- Finger button that tests a circuit breaker's trip through a cover.
- Datum: the level 1 mm below the cover's face, depths measured downward.
- Window 8 × 9.2 mm. A ledge at 6.5 mm narrows it to 8 × 8 mm and ends the stroke, which must be 4 mm.
- A floor from 32 to 34 mm has a 4.2 × 3.2 mm slot. Below it a channel of the same width, with 5.4 mm across its 1.6 mm wide side grooves, guides down to 48 mm.
- Return spring: 6.8 mm outside, 5.8 mm inside, standing on the floor; 29.5 mm long at rest and pushing 2.5 N.
- The breaker's actuator lies at 56 mm and must be pressed at least 3 mm.
- Finger force up to 20 N.
- Goes in from above by hand and must stay in. Must be red; UL 94 V-0.

The button needs a long stiff stem and a snap that survives assembly, so I mould it in red V-0 polycarbonate.

The cap is 7.5 × 8.7 mm, 0.25 mm clear all round, and 7.5 mm thick, with its face 5 mm above the datum when at rest. Its underside lies 2.5 mm below the datum and therefore meets the ledge after 4 mm. The stem ends at 55.5 mm, so 0.5 mm is lost before it touches and the actuator moves 3.5 mm.

The cap is that thick for the finger's sake. With its face at the datum, a 2.5 mm cap would have to go 1 + 0.5 + 3 = 4.5 mm below the cover for the actuator's 3 mm, in a window of 8 × 9.2 mm that a fingertip some 15 mm wide doesn't enter. With 5 mm more on top, the face stands 4 mm above the cover at rest and ends its stroke flush with it. A hole 3.5 mm wide and 3 mm high through the cap, cored the same way as the eye, keeps the walls there at about 2 mm.

The stem is 3.8 × 2.8 mm and runs inside the spring. Two barbs, 5 mm across together, catch under the floor at 34 mm. To pass the 4.2 mm slot each must give 0.4 mm, so a 20 mm eye splits the stem there into two 1.1 mm legs. Bending them that far strains them about 1.5%. Under 20 N the legs carry only 20 / (2 × 1.1 × 2.8) = 3.2 MPa. Each is held at both ends and buckles only at about 4π² × 2300 MPa × 0.31 mm⁴ / (20 mm)² = 70 N, against its 10 N.

The model, in FreeCAD:

```python
"""Trip button: z = 0 at the datum, 1 mm below the cover's face, and depths run to -z.

FACE_Z, GUIDE_Z, DATUM_Z and TRIP_Z are heights above the cover's foot instead; the datum lies at 66 there.
"""

import math

import FreeCAD as App
import Part
from FreeCAD import Vector

DRAFT = 0.6
FACE_Z = 67
APRON = [(62, 3), (58.5, 10), (17.5, 10), (17, 13)]  # (x, z) along the cover's lower front edge; only the height of 10 is used here
WINDOW_W = 8
WINDOW_L = 9.2
GUIDE_Z = 34
GUIDE_FLOOR = 2
DATUM_SUNK = 1
CAP_H = 2.5  # below the datum
CAP_RISE = 5  # above the datum, so that the face ends its stroke flush with the cover
HOLE_W, HOLE_H = 3.5, 3  # leaves the cap's walls about 2 thick
CAP_PLAY = 0.5
PUSH_W, PUSH_T, BARB, BARB_L, BARB_T, EYE_W, EYE_L = 3.8, 2.8, 0.6, 3, 1.2, 1.6, 20
TRIP_Z, TRIP_GAP = APRON[1][1], 0.5  # height of the breaker's actuator, and the stem's gap to it at rest
CHAMFER = 0.5
DATUM_Z = FACE_Z - DATUM_SUNK
BUTTON_L = DATUM_Z - TRIP_Z - TRIP_GAP  # from the datum to the stem's end


def plate(points, thickness):
    """Extrude an outline of (x, z) points to a plate centred on y = 0."""
    corners = [Vector(x, -thickness / 2, z) for x, z in points]
    return Part.Face(Part.makePolygon(corners + corners[:1])).extrude(Vector(0, thickness, 0))


hook, half, wide = GUIDE_Z - GUIDE_FLOOR - DATUM_Z, PUSH_W / 2, PUSH_W / 2 + BARB

# The wedge narrows along y, so it is turned upright
cap_x, cap_y = (WINDOW_W - CAP_PLAY) / 2, (WINDOW_L - CAP_PLAY) / 2
inset = (CAP_H + CAP_RISE) * math.tan(math.radians(DRAFT))
cap = Part.makeWedge(
    -cap_x, -CAP_H, -cap_y, inset - cap_y, inset - cap_x,
    cap_x, CAP_RISE, cap_y, cap_y - inset, cap_x - inset,
)
cap.rotate(Vector(0, 0, 0), Vector(1, 0, 0), 90)

# Hole through the cap, from the datum up
hole = Part.makeBox(HOLE_W, 2 * WINDOW_L, HOLE_H, Vector(-HOLE_W / 2, -WINDOW_L, 0))

# Stem: two barbs spring in beside a long eye
stem = plate([
    (-half, -CAP_H),
    (-half, CHAMFER - BUTTON_L),
    (CHAMFER - half, -BUTTON_L),
    (half - CHAMFER, -BUTTON_L),
    (half, CHAMFER - BUTTON_L),
    (half, -CAP_H),
], PUSH_T)

r = EYE_W / 2
low, high = hook - EYE_L / 2, hook + EYE_L / 2
p1 = Vector(r, -PUSH_T, low + r)
p2 = Vector(r, -PUSH_T, high - r)
p3 = Vector(-r, -PUSH_T, high - r)
p4 = Vector(-r, -PUSH_T, low + r)
eye_outline = Part.Wire([
    Part.LineSegment(p1, p2).toShape(),
    Part.Arc(p2, Vector(0, -PUSH_T, high), p3).toShape(),
    Part.LineSegment(p3, p4).toShape(),
    Part.Arc(p4, Vector(0, -PUSH_T, low), p1).toShape(),
])
eye = Part.Face(eye_outline).extrude(Vector(0, 2 * PUSH_T, 0))

barb = plate([(half, hook - BARB_L), (wide, hook - CHAMFER), (wide, hook), (half, hook)], BARB_T)
other_barb = barb.mirror(Vector(0, 0, 0), Vector(1, 0, 0))

result = cap.cut(hole).multiFuse([stem.cut(eye), barb, other_barb])
Part.show(result)
```
